A robot's base needs a guard round the left half of its turning joint, to keep hands and dirt off a moving stop and cables. It must come off sideways while the robot stands; a matching guard closes the right half. Heights are from the floor, angles from the front.

It sits on a conical collar of the base, 437.9 mm in radius at 92 mm and 432.4 mm at 120 mm, with M6 threads square to the cone at 106 mm height and 3°, 70° and 140°. Inside, a fixed lug reaches 405 mm radius at 243 mm height. The turning column begins at 328 mm. At the rear (180°) a bracket tongue passes through, 75 mm to this side and from 188 to 194 mm high. Customers want two M6 fixings near the tongue for a cable guard. 500 a year.

The collar already sets a slope of 11°, so I carry the same cone upward. At 243 mm its inside is still 408.5 mm in radius, which clears the lug by 3 mm. It ends at 323 mm, 5 mm under the turning column.

The guard is 2 mm DC01 sheet, laser cut flat, rolled to half a cone and powder coated. It needs no forming tool, and half a cone can be drawn off sideways. Each end stops 0.05° short of the middle, so the two halves meet with about 0.8 mm between them at the foot.

The tongue needs 10.3° at this radius. The notch is 11° long and runs from 185 to 197 mm, which leaves about 5 mm at the side and 3 mm above and below. Three 6.6 mm holes take the collar's screws. Two more, at 159° and at 235 and 255 mm height, are for the customer's cable guard.

The model, in CadQuery:

```python
"""Far skirt."""

import math
import cadquery as cq

CLEAR = {3: 3.4, 4: 4.5, 5: 5.5, 6: 6.6, 8: 9, 10: 11, 12: 13.5, 16: 17.5, 20: 22, 24: 26}
LEDGE_Z = 92
SKIRT_R, SKIRT_TOP_R, SKIRT_TOP, SKIRT_T = 440, 395, 323, 2
SKIRT_SEAM, SKIRT_NOTCH = 0.05, (11, 3)  # its two halves come off sideways: the degrees that each leaves at a seam and for the gauge bracket
SKIRT_SLOPE = math.atan((SKIRT_R - SKIRT_TOP_R) / (SKIRT_TOP - LEDGE_Z))
SKIRT_SCREW_Z, SKIRT_SCREW_ANGLES = 106, (3, 70, 140, 220, 290, 357)
SKIRT_SPARE_Z, SKIRT_SPARE_ANGLES = (235, 255), (159, 201)  # screws beside the gauge bracket, for a guard over the cables
BRACKET_T = 6
BRACKET_PAD = (-383, 0, 188)


def polar(r, angle):
    return r * math.cos(math.radians(angle)), r * math.sin(math.radians(angle))


def skirt_radius(z):
    return SKIRT_R - (z - LEDGE_Z) * math.tan(SKIRT_SLOPE)


def skirt_screws(heights=(SKIRT_SCREW_Z,), angles=SKIRT_SCREW_ANGLES):
    """Place and outward way of each skirt screw."""
    return [(cq.Vector(*polar(skirt_radius(z), a), z), cq.Vector(*polar(math.cos(SKIRT_SLOPE), a), math.sin(SKIRT_SLOPE)))
            for a in angles for z in heights]


SKIRT_SPARES = skirt_screws(SKIRT_SPARE_Z, SKIRT_SPARE_ANGLES)
SKIRT_EDGES = (LEDGE_Z + SKIRT_T * math.sin(SKIRT_SLOPE), SKIRT_TOP)
NOTCH_EDGES = (BRACKET_PAD[2] - SKIRT_NOTCH[1], BRACKET_PAD[2] + BRACKET_T + SKIRT_NOTCH[1])


def skirt_band(heights, start, end, margin=0):
    """The skirt's cone between two heights of its outer face, and two angles; a margin thickens it on both faces."""
    def across(z, depth):
        return skirt_radius(z) - depth * math.cos(SKIRT_SLOPE), z - depth * math.sin(SKIRT_SLOPE)

    outer = [across(z, -margin) for z in heights]
    inner = [across(z, SKIRT_T + margin) for z in heights]
    return (
        cq.Workplane("XZ")
        .polyline(outer + inner[::-1])
        .close()
        .revolve(abs(end - start), (0, 0, 0), (0, 1, 0))
        .rotate((0, 0, 0), (0, 0, 1), min(start, end))
    )


side = 1

skirt = skirt_band(SKIRT_EDGES, side * SKIRT_SEAM, side * (180 - SKIRT_SEAM))
skirt = skirt.cut(skirt_band(NOTCH_EDGES, side * (180 - SKIRT_NOTCH[0]), side * 180, margin=1))

for at, way in skirt_screws() + SKIRT_SPARES:
    if at.y * side > 0:
        screw_hole = cq.Workplane(cq.Plane(origin=at + way, normal=way)).circle(CLEAR[6] / 2).extrude(-(SKIRT_T + 2))
        skirt = skirt.cut(screw_hole)

result = skirt
```
